Each car's ignition lock comes with two keys, so 100,000 of these metal parts are needed a year, each to be held in a moulded plastic grip. All distances run inward from the stop in the lock's face, a mouth 11 mm wide and 2.9 mm high: the keyway is 7.4 x 2.6 mm at its tightest and ends at 26.5 mm, with a rounded rib of 1.49 mm radius along the middle of each flat side, the two 1.8 mm apart. Seven wafers at 9 mm and every 2.1 mm after that read either edge at 2.4, 3 or 3.6 mm from the centre line, in any sequence, and a sprung feeler between 1.5 and 7.4 mm, with an 18° ramp starting about 0.2 mm off the mid-plane, must be pushed to 1.2 mm off it. The key should work either way up and may be twisted with 2 N m.

Working either way up means both edges carry the same cuts and both flats the same groove.

The blade is 2.4 mm thick, 7.2 mm wide and 26 mm long, which leaves 0.5 mm at the keyway's end. Nickel silver resists wear and pocket corrosion. It is blanked, then the code, grooves and point are milled, so one blank serves every code.

The cuts have 1.2 mm lands in valleys and 0.6 mm on peaks. Between neighbours that leaves 1.2 mm for the largest step of 1.2 mm: a 45° flank, which the wafers can climb.

The grooves are 0.4 mm deep and clear the ribs by 0.1 mm. The last 4 mm is bevelled to a point 0.4 mm thick, to start the feeler up its ramp.

Shoulders 10.2 mm wide stop the key. Behind them a 20 mm wide heel with two 3 mm holes lets the plastic lock through it. The twist is to be tested at the deepest cuts, where 4.8 mm of width remains.

The part in FreeCAD (millimetres):

```python
"""Key blade. Along +y, with the shoulders at the origin."""

import FreeCAD as App
import Part
from FreeCAD import Vector

WAFER_PITCH = 2.1
WAFER_YS = [-31.8 + WAFER_PITCH * k for k in range(7)]
KEY_T, KEY_W, KEY_LENGTH, SHOULDER_Y = 2.4, 7.2, 26, -40.8
KEY_NECK_W = 10.2
LEVELS = {"deep": 2.4, "middle": 3, "shallow": 3.6}  # any may follow any other: 2187 codes
CODE = ["middle", "deep", "deep", "shallow", "middle", "middle", "deep"]
VALLEY, PEAK = 1.2, 0.6  # lands of the cuts
FLUTE_R, FLUTE_DEPTH, FLUTE_END, FLUTE_RUNOUT = 1.587, 0.4, -6.5, 20
POINT_T, POINT_W, POINT_LENGTH = 0.4, 0.5, 4
HEEL_W, HEEL_YS, HEEL_HOLES = 20, (-17, -26), [(-5.5, -21.5), (5.5, -21.5)]


def mirrored(half):
    """A whole outline from its right half."""
    return half + [(-x, y) for x, y in half[::-1]]


def key_edge():
    """The blade's edge from shoulder to tip, as half width and distance."""
    cuts = [(LEVELS[level], y - SHOULDER_Y) for level, y in zip(["deep", *CODE], [WAFER_YS[0] - WAFER_PITCH, *WAFER_YS])]
    bitting = [(KEY_W / 2, 3), (LEVELS["deep"], 5.5)]
    for (a, start), (b, end) in zip(cuts, cuts[1:]):
        if a != b:
            lands = (VALLEY, PEAK) if a < b else (PEAK, VALLEY)
            bitting += [(a, start + lands[0] / 2), (b, end - lands[1] / 2)]
    bitting += [(cuts[-1][0], cuts[-1][1] + PEAK / 2)]
    return [(KEY_W / 2, 0), *bitting, (1.2, KEY_LENGTH - 1.2), (POINT_W / 2, KEY_LENGTH)]


heel = [(HEEL_W / 2, HEEL_YS[1]), (HEEL_W / 2, HEEL_YS[0]), (KEY_NECK_W / 2, HEEL_YS[0]), (KEY_NECK_W / 2, 0)]

outline = [Vector(x, y, -KEY_T / 2) for x, y in mirrored([*heel, *key_edge()])]
blade = Part.Face(Part.makePolygon(outline + outline[:1])).extrude(Vector(0, 0, KEY_T))
corners = [e for e in blade.Edges if e.BoundBox.ZLength > KEY_T / 2 and e.CenterOfMass.y < -1]
blade = blade.makeFillet(1.5, corners)
for x, y in HEEL_HOLES:
    blade = blade.cut(Part.makeCylinder(1.5, KEY_T + 2, Vector(x, y, -KEY_T / 2 - 1)))

for side in (1, -1):
    # the point's bevel lifts the feeler
    triangle = [
        Vector(-KEY_W, KEY_LENGTH - POINT_LENGTH, side * KEY_T / 2),
        Vector(-KEY_W, KEY_LENGTH, side * POINT_T / 2),
        Vector(-KEY_W, KEY_LENGTH, side * KEY_T / 2),
    ]
    bevel = Part.Face(Part.makePolygon(triangle + triangle[:1])).extrude(Vector(2 * KEY_W, 0, 0))
    low = side * (KEY_T / 2 - FLUTE_DEPTH + FLUTE_R)
    end = Vector(0, FLUTE_END, low)
    flute = Part.makeCylinder(FLUTE_R, KEY_LENGTH + 1 - FLUTE_END, end, Vector(0, 1, 0))
    section = Part.Face(Part.Wire(Part.Circle(end, Vector(0, -1, 0), FLUTE_R).toShape()))
    runout = section.revolve(end + Vector(0, 0, side * FLUTE_RUNOUT), Vector(-side, 0, 0), 15)
    blade = blade.cut(bevel).cut(flute).cut(runout)

result = blade
Part.show(result)
```
